- This is the car-side half of a right-hand mecanum wheel of 60 mm; it takes the drive and holds the roller pins during assembly.
- Datum: wheel centre; z along the axle, toward the car.
- Pins: nine, steel, 2 x 28 mm, crossing z 0 at radius 24.3, every 40 degrees, at 45 degrees to the axle. They must stand here unaided while rollers are slid on.
- Rollers: 11.4 mm at the waist, 23.6 long; treads at least 29.9 from the axle.
- Coupling: 8.8 mm shoulder at z 9.5, then a hexagon 6.85 across flats that narrows 0.7 degrees a side, to z -1. A screw pulls it in. No play allowed.
- Outer half: bosses meet at z 2; pilots for five 2.2 x 8 tapping screws at radius 14, one at a pin's angle; opposite it a 2.1 mm dowel hole at radius 10, 5.5 deep. Its round cup, 16.5 in outer radius, begins at z -3.5.
- Bolt heads on the car reach z 16.6 near radius 22.
- Torque 0.08 N m, reversing; 7.4 N on a roller.
- Yearly need: 40,000.

Two jobs shape this half: holding nine loose pins and taking the torque. The pin seats are 1.94 mm wide, so they pinch a 2 mm pin by 0.06 and it stands while its roller goes on. ABS gives enough for that and is stiff enough for the hub.

The hexagon socket copies the coupling's taper and is 0.03 mm tighter, so the screw wedges it home and reversals find no play. A 2 mm dowel, 4.5 long with a tapered tip, sets the angle between the halves before the pins reach their seats. A drum reaches to z -7.5 and slides over the outer half's cup for 4 mm with about 0.2 mm of clearance, which centres the halves. It passes 0.4 mm behind the rollers.

The screw heads sit in wells, on 2.2 mm of plastic, clear of the car. All roller pockets are open toward the joint, so the injection mould needs no slides. The face ends at z 15.5, inside the bolt heads.

The part in CadQuery (millimetres):

```python
"""Inner half right."""

from math import cos, pi, radians, sin, sqrt, tan
import cadquery as cq

DRAFT = 0.7
WHEEL_R = 30
PIN_END_PLAY = 0.4
PIN_PRESS = 0.03
WHEEL_HALF = 15.5
ROLLERS, ROLLER_ANGLE = 9, 45
ROLLER_R, ROLLER_END_R, ROLLER_L, ROLLER_GAP = 5.7, 4.45, 23, 0.5
ROLLER_CIRCLE = WHEEL_R - ROLLER_R
ROLLER_PIN_D, ROLLER_PIN_L = 2, 28
PIN_GRIP, PIN_FUNNEL = 0.06, 0.5  # the inner half grips the pins; the flare of a seat's mouth
LOBE_R = WHEEL_R - 1.2  # 1.1 under the treads where two rollers hand over: a roller's play takes 0.3 of that, and its tread gives 0.2 under the rated load
LOBE_FACE = ((8.6, 24.3, LOBE_R, 7.5, 20, 42), (10.3, 24, 28.6, 8, 20, 40.5), (11.8, 23.4, 27.8, 9, 20.5, 39.5), (13, 22.5, 26.4, 10, 21.5, 39),
             (14, 21.4, 24, 11, 23, 39), (14.8, 20.2, 21, 12, 24.5, 40), (15.3, 19.1, 19.1, 12, 26, 42), (WHEEL_HALF, 18, 18, 12, 27, 43))
LOBE_BACK = ((4.6, 23.1, 26.5, 13, 25, 43.5), (5.6, 23.6, 27.7, 11, 23.5, 43), (7, 24, 28.5, 9, 21, 42.5), LOBE_FACE[0])
LOBE_RISE = ((0, 0.01), (0.27, 0.16), (0.44, 0.56), (0.66, 0.89))  # shares of the angle and of the height
LOBE_FALL = ((0, 1), (0.26, 0.87), (0.5, 0.53), (0.74, 0.19), (1, 0.03))
CREST_R = LOBE_FACE[-1][1]
WHEEL_WALL = 1.5
GROOVE_R, GROOVE_Z = 22, 11.2  # the hollow behind the lobes
LOBE_POCKET = (29.5, 2, 10.4)  # cores out a lobe: angle, radius, top
CAP_SEAT_R = 15
DISH_R, DISH_FLOOR = 17, 9.5  # the recess in the inner half
DRUM_R, DRUM_END = 18, 7.5
JOINT_Z = -2  # where the halves' bosses meet; this and WHEEL_SCREW_SEAT count away from the car, so here they lie at z 2 and 4.2
WHEEL_SCREWS = 5
WHEEL_SCREW_R = 14
WHEEL_SCREW_SEAT = -4.2
TAPPER_CLEAR = 2.6
TAPPER_SINK = 4.8
DOWEL_X, DOWEL_D, DOWEL_L = -10, 2, 4.5  # clocks the halves before the roller pins enter
HEX_AF = 6.85
HUB_D = 10.4
LEAD_IN = 0.3


def polar(r, angle):
    return r * cos(radians(angle)), r * sin(radians(angle))


def turned(*points):
    """An outline of (radius, z), revolved about z."""
    return cq.Workplane("XZ").polyline(points).close().revolve(360, (0, 0, 0), (0, 1, 0))


def around(tool, count):
    """Copies of a tool, evenly turned about z."""
    return [tool.rotate((0, 0, 0), (0, 0, 1), k * 360 / count) for k in range(count)]


def lobed_section(z, root, tip, foot, peak, tail):
    pitch = 360 / ROLLERS
    lobe = [*((foot + a * (peak - foot), h) for a, h in LOBE_RISE), *((peak + a * (tail - peak), h) for a, h in LOBE_FALL), ((tail + foot + pitch) / 2, 0)]
    points = [cq.Vector(*polar(root + h * (tip - root), angle + k * pitch), z) for k in range(ROLLERS) for angle, h in lobe]
    return cq.Wire.assembleEdges([cq.Edge.makeSpline(points, periodic=True, parameters=list(range(len(points) + 1)))])


def lobed_body(rows):
    return cq.Workplane(obj=cq.Solid.makeLoft([lobed_section(*row) for row in rows]))


def roller_place(tool):
    """Puts a tool that stands along z where the first roller lies in its wheel."""
    return tool.rotate((0, 0, 0), (1, 0, 0), -ROLLER_ANGLE).translate((ROLLER_CIRCLE, 0, 0))


def barrel(waist, end, length):
    return (
        cq.Workplane("XZ")
        .moveTo(end, -length / 2)
        .threePointArc((waist, 0), (end, length / 2))
        .lineTo(0, length / 2)
        .lineTo(0, -length / 2)
        .close()
        .revolve(360, (0, 0, 0), (0, 1, 0))
    )


def seat_section(along, r, straight, length, flare):
    """Across a pin's seat: round behind the pin, straight beside it, and flared toward the way it comes in."""
    return (
        cq.Workplane("XY", origin=(0, 0, along))
        .moveTo(-r, 0)
        .threePointArc((0, -r), (r, 0))
        .lineTo(r, straight)
        .lineTo(r + flare, length)
        .threePointArc((0, length + r + flare), (-r - flare, length))
        .lineTo(-r, straight)
        .close()
        .val()
    )


def roller_room():
    """What one roller and its pin take out of a wheel half. All of it is open toward the other half, so that the mould draws straight."""
    end, tip = ROLLER_L / 2 + ROLLER_GAP, (ROLLER_PIN_L + PIN_END_PLAY) / 2
    mouth, r = end - 0.2, (ROLLER_PIN_D - PIN_GRIP) / 2
    swept = barrel(ROLLER_R + ROLLER_GAP, ROLLER_END_R + ROLLER_GAP, 2 * end).rotate((0, 0, 0), (0, 0, 1), -90)
    seat = cq.Workplane(obj=cq.Solid.makeLoft(
        [seat_section(mouth, r, 0.6, tip - mouth, PIN_FUNNEL), seat_section(tip, r, 0.2, 0.35, 0.02)], True))
    angle, radius, top = LOBE_POCKET
    pocket = cq.Workplane(obj=cq.Solid.makeCone(radius + 0.25, radius, top, pnt=cq.Vector(*polar(GROOVE_R, angle), 0)))
    return (
        cq.Workplane("YZ", origin=(ROLLER_CIRCLE, 0, 0))
        .polyline([(0, 0), polar(end * sqrt(2), 45 - ROLLER_ANGLE), polar(end, 90 - ROLLER_ANGLE)])
        .close()
        .extrude(ROLLER_R + 1, both=True)
        .union(roller_place(swept))
        .union(roller_place(seat))
        .union(pocket)
    )


def wheel_recess():
    """The recess in the half's face."""
    return (
        cq.Workplane("XZ")
        .moveTo(DISH_R + 0.2, WHEEL_HALF - 0.6)
        .radiusArc((CREST_R - 0.2, WHEEL_HALF), 0.9)
        .lineTo(0, WHEEL_HALF)
        .lineTo(0, DISH_FLOOR)
        .lineTo(DISH_R, DISH_FLOOR)
        .close()
        .revolve(360, (0, 0, 0), (0, 1, 0))
    )


def wheel_hollow():
    """The room behind the half's face, between its hub and its lobes."""
    floor = DISH_FLOOR - WHEEL_WALL
    roof = WHEEL_HALF - WHEEL_WALL
    return turned((0, 0), (0, floor), (DRUM_R + 0.42, floor), (DRUM_R + 0.6, roof - 0.2), (GROOVE_R - 1.6, roof - 1.1), (GROOVE_R, GROOVE_Z), (GROOVE_R + 0.3, 0))


def lobed_ring():
    ring = lobed_body(LOBE_FACE).union(lobed_body(LOBE_BACK))
    rooms = [room.val() for room in around(roller_room(), ROLLERS)]
    return cq.Workplane(obj=ring.val().cut(*rooms).clean())


def boss(r):
    """A drafted boss from the half's floor to the joint."""
    floor = DISH_FLOOR - WHEEL_WALL
    end_r = r - (floor + JOINT_Z) * tan(radians(DRAFT))
    return turned((0, floor), (r, floor), (end_r, -JOINT_Z), (0, -JOINT_Z))


def screw_well():
    return turned(
        (0, -JOINT_Z), (TAPPER_CLEAR / 2, -JOINT_Z), (TAPPER_CLEAR / 2, -WHEEL_SCREW_SEAT),
        (TAPPER_SINK / 2, -WHEEL_SCREW_SEAT), (TAPPER_SINK / 2 + 0.1, DISH_FLOOR), (0, DISH_FLOOR),
    ).translate((WHEEL_SCREW_R, 0, 0))


def hub_socket():
    """The inner half's hexagon has the coupling's taper, a little tight: the hub screw draws it home, and no play is left to work the screw loose."""
    depth = DISH_FLOOR + JOINT_Z
    across_flats = HEX_AF - PIN_PRESS
    end_flats = across_flats - 2 * depth * tan(radians(DRAFT))
    return (
        cq.Workplane("XY", origin=(0, 0, DISH_FLOOR))
        .polygon(6, across_flats / cos(pi / 6))
        .workplane(offset=-depth)
        .polygon(6, end_flats / cos(pi / 6))
        .loft(ruled=True)
    )


def make_inner_half_right():
    """Stands as in the wheel: the origin is the wheel's centre, and the face looks toward +z, the car."""
    floor, bore = DISH_FLOOR - WHEEL_WALL, CAP_SEAT_R + WHEEL_WALL
    half = lobed_ring().cut(wheel_hollow()).cut(wheel_recess())
    half = half.union(turned((bore, floor), (bore + 0.2, -DRUM_END + 0.4), (bore + 0.6, -DRUM_END), (DRUM_R, -DRUM_END), (DRUM_R + 0.42, floor)))

    half = half.union(boss(HUB_D / 2))
    for screw_boss in around(boss(TAPPER_SINK / 2 + 1.2).translate((WHEEL_SCREW_R, 0, 0)), WHEEL_SCREWS):
        half = half.union(screw_boss)
    half = half.union(boss(DOWEL_D / 2 + 0.5).translate((DOWEL_X, 0, 0)))

    dowel = turned(
        (0, -DOWEL_L), (DOWEL_D / 2 - 0.1 - LEAD_IN, -DOWEL_L), (DOWEL_D / 2 - 0.1, -DOWEL_L + LEAD_IN),
        (DOWEL_D / 2, 0), (0, 0),
    )
    half = half.union(dowel.translate((DOWEL_X, 0, -JOINT_Z)))

    half = half.cut(hub_socket())
    for well in around(screw_well(), WHEEL_SCREWS):
        half = half.cut(well)
    return half


result = make_inner_half_right()
```
